- Top of a toy robot's battery box, with its sockets and controls; 5,000 a year.
- Datum: middle of the box's sole; the front is toward −y. The base, 31.8 × 63.8 mm, ends at z = 19.2; the system's height for the top is 28.8.
- A board lies below, top face at z = 22. Two 2.2 mm tapping screws come up through it at (0, ±24), to z = 27.
- Four plugs, 15.8 mm square, sit at (±8, ±24). Each takes two 4.8 × 1.7 mm studs, 4 mm in front of its middle and 8 apart, and must fit one way only.
- Each wipes four 0.64 mm pins, 2.54 mm apart, 0.9 to 1.54 mm behind its middle, up to z = 30.5. It pushes each backward with 0.7 N.
- Also on the board: a micro-USB socket at (7.5, 9), a 3.5 mm button stem at (8.3, 0), and lamps at (−10.5, 8.8) and (−10.5, 13.8), each to be seen through a 3 mm light pipe in this part.

Plugs are pulled and pushed here all the time, so the top has to guide them and protect thin pins. ABS, injection moulded, gives studs that grip.

Walls are 1.3 mm and the roof 1.2. Each port has two studs and, behind them, a bar 12.8 × 4.2 mm, as high as the studs. The bar blocks a plug that is turned round. The pins stand in grooves 1.6 mm wide in the bar, and about 1 mm of plastic behind them takes the contacts' push. Ramps under the roof lead the pins in as the lid goes on. Slots behind that wall thin the bar.

Two bosses, 4.6 mm across with 1.7 mm pilot holes, reach down to the board, so the screws clamp it as they close the box.

The USB opening is 8.6 × 3.8 mm, and the button has 0.3 mm of room all round. The light-pipe holes are 0.05 mm tight, so the pipes stay in by themselves.

The part in CadQuery (millimetres):

```python
"""Box lid."""

import math
import cadquery as cq

MODULE, PLAY = 8, 0.2
BRICK_H = 9.6
ROOF = 1.2
STUD_D, STUD_H = 4.8, 1.7
LEAD_IN = 0.3
DRAFT = 0.5
SLOPE = math.tan(math.radians(DRAFT))
BOX_STUDS, BOX_SEAM_Z, BOX_H, BOX_WALL = (4, 8), 2 * BRICK_H, 3 * BRICK_H, 1.3
GATE_MARK_Z, GATE_MARK_D, GATE_MARK_H = (15.2, 22.8), 2, 0.2
PORTS = [(x, y) for y in (24, -24) for x in (-MODULE, MODULE)]
PORT_BAR_Y = (0.4, 4.6)
CONTACT_PITCH = 2.54
PIN_W = 0.64
PIN_RAMP = (0.5, 0.8)
PIN_RAMP = (0.5, 0.8)
CONTACT_Y, GROOVE_W, GROOVE_L = 0.9, 1.6, 1.0  # front face of the pins, width of grooves and slots, length of the slots behind
LEAF_R = 0.6
LEAF_BEND = 0.5  # a pin bends the plug's contact spring aside so far, with 0.7 N
BOW_Y = CONTACT_Y + LEAF_BEND + LEAF_R
TAIL_Y = BOW_Y + LEAF_R
BOARD_T = 1.6
BOARD_Z = 20.4
SCREWS = [(0, -24), (0, 24)]
PILOT_D = 1.7
BOSS_D = 4.6
USB_AT = (7.5, 9)
USB_WINDOW = (8.6, 3.8)
BUTTON_AT = (8.3, 0)
BUTTON_D = 3.5
LAMPS = [(-10.5, 8.8), (-10.5, 13.8)]
PIPE_D = 3
PIPE_GRIP = 0.05


def span(studs):
    """Outside length of a piece of so many modules."""
    return studs * MODULE - PLAY


def port():
    """Two studs, and behind them the contact bar."""
    bar = (
        cq.Workplane("XY", origin=(0, sum(PORT_BAR_Y) / 2, 0))
        .rect(MODULE + STUD_D, PORT_BAR_Y[1] - PORT_BAR_Y[0])
        .extrude(STUD_H)
        .edges("|Z")
        .fillet(0.6)
    )
    studs = (
        cq.Workplane("XY")
        .pushPoints([(-MODULE / 2, -MODULE / 2), (MODULE / 2, -MODULE / 2)])
        .circle(STUD_D / 2)
        .extrude(STUD_H)
    )
    return bar.union(studs)


def grooves(y0, y1, height):
    """One for each contact of a port."""
    return (
        cq.Workplane("XY", origin=(0, (y0 + y1) / 2, 0))
        .rarray(CONTACT_PITCH, 1, 4, 1)
        .rect(GROOVE_W, y1 - y0)
        .extrude(height)
    )


def gate_mark(z):
    """The shallow dish on the front face, with a pip in its middle."""
    face_y = abs(z - BOX_SEAM_Z) * SLOPE - span(BOX_STUDS[1]) / 2
    base, out = cq.Vector(0, face_y + GATE_MARK_H, z), cq.Vector(0, -1, 0)
    dish = cq.Solid.makeCone(GATE_MARK_D / 2 - GATE_MARK_H, GATE_MARK_D / 2 + GATE_MARK_H, 2 * GATE_MARK_H, base, out)
    pip = cq.Solid.makeCone(GATE_MARK_D / 5, GATE_MARK_D / 10, GATE_MARK_H, base, out)
    return cq.Workplane(obj=dish).cut(cq.Workplane(obj=pip))


def box_outline(wall=0.0):
    return cq.Workplane("XY", origin=(0, 0, BOX_SEAM_Z)).rect(
        span(BOX_STUDS[0]) - 2 * wall, span(BOX_STUDS[1]) - 2 * wall
    )


ceiling, board_top, pin_back = BOX_H - ROOF, BOARD_Z + BOARD_T, CONTACT_Y + PIN_W + 0.02

lid = box_outline().extrude(BOX_H - BOX_SEAM_Z, taper=DRAFT).edges("#Z").chamfer(0.15)
lid = lid.cut(box_outline(BOX_WALL).extrude(ceiling - BOX_SEAM_Z, taper=DRAFT))

for x, y in PORTS:
    lid = lid.union(port().translate((x, y, BOX_H)))
lid = lid.edges(">Z").chamfer(LEAD_IN)

for x, y in SCREWS:
    boss = cq.Solid.makeCone(BOSS_D / 2, BOSS_D / 2 + 0.1, ceiling - board_top, cq.Vector(x, y, board_top))
    lid = lid.union(cq.Workplane(obj=boss))
pilots = (
    cq.Workplane("XY", origin=(0, 0, board_top))
    .pushPoints(SCREWS)
    .circle(PILOT_D / 2)
    .extrude(ceiling - board_top)
)
lid = lid.cut(pilots)

for x, y in PORTS:
    lid = lid.cut(grooves(PORT_BAR_Y[0] - 0.2, pin_back, ROOF + STUD_H).translate((x, y, ceiling)))
usb_window = (
    cq.Workplane("XY", origin=(*USB_AT, ceiling))
    .rect(*USB_WINDOW)
    .extrude(ROOF + STUD_H)
    .edges("|Z")
    .fillet(1)
)
button_hole = (
    cq.Workplane("XY", origin=(*BUTTON_AT, ceiling))
    .circle(BUTTON_D / 2 + 0.3)
    .extrude(ROOF + STUD_H)
)
lamp_holes = (
    cq.Workplane("XY", origin=(0, 0, ceiling))
    .pushPoints(LAMPS)
    .circle((PIPE_D - PIPE_GRIP) / 2)
    .extrude(ROOF + STUD_H)
)
lid = lid.cut(usb_window).cut(button_hole).cut(lamp_holes)

# Each pin finds its groove on a ramp, and the bar backs it; behind that the bar is cored out
for x, y in PORTS:
    ramp = (
        cq.Workplane("YZ", origin=(x, 0, 0))
        .polyline([
            (y + pin_back, ceiling),
            (y + pin_back + PIN_RAMP[0], ceiling),
            (y + pin_back, ceiling + PIN_RAMP[1]),
        ])
        .close()
        .extrude((3 * CONTACT_PITCH + GROOVE_W) / 2, both=True)
    )
    lid = lid.cut(ramp)
    lid = lid.cut(grooves(TAIL_Y, TAIL_Y + GROOVE_L, STUD_H).translate((x, y, BOX_H)))

lid = lid.cut(gate_mark(GATE_MARK_Z[1]))

result = lid
```
